In the post that hangs a greenhouse carriage from its running frame, a sloping square tube has to meet an upright flat bar. The tube's level-cut end measures 46 x 40 mm outside, with walls 4.6 mm thick across the long way and 4 mm across the short. The bar below is 20 x 40 mm, centred on the tube, with its 40 mm side along the tube's 40 mm side. Both are stainless and will be welded to this part, which must let gas out of the tube during welding. It passes 1,100 N of pull and 50 N m of bending towards the tube's long way. The air is wet. 60 are needed a year.

The bar is much narrower than the tube, so two tube walls stand 10.8 mm outside its edges and the plate between has to bend. Pull and bending put about 1,750 N on the worse wall: 1,750 x 10.8 / 427 = 44 MPa in 8 mm plate. At 4 mm it would be 177 MPa, too near the yield of 304.

The outline is 56 x 50 mm, which leaves about 5 mm round the tube for a fillet weld. A 5 mm vent sits 15 mm off centre, inside the tube, where the tube's outer weld can't close it. It is only 2.5 mm clear of the bar, so the bar's weld must stay smaller than that beside it. It is laser-cut from 304 like the parts it joins, with 4 mm corners.

CAD program (OpenSCAD, mm):

```openscad
// Knee plate.

$fn = 96;

PLATE_T = 8;
PLATE_W = 56;
PLATE_H = 50;
CORNER_R = 4;
VENT_D = 5;
eps = 0.01;

module rounded(w, h, r) {
    offset(r) square([w - 2 * r, h - 2 * r], center = true);
}

module plate(w, h, r, t) {
    linear_extrude(t) rounded(w, h, r);
}

module holes(d, points, t) {
    for (p = points)
        translate([p[0], p[1], -eps]) cylinder(d = d, h = t + 2 * eps);
}

difference() {
    plate(PLATE_W, PLATE_H, CORNER_R, PLATE_T);
    holes(VENT_D, [[-15, 0]], PLATE_T);  // vent
}
```
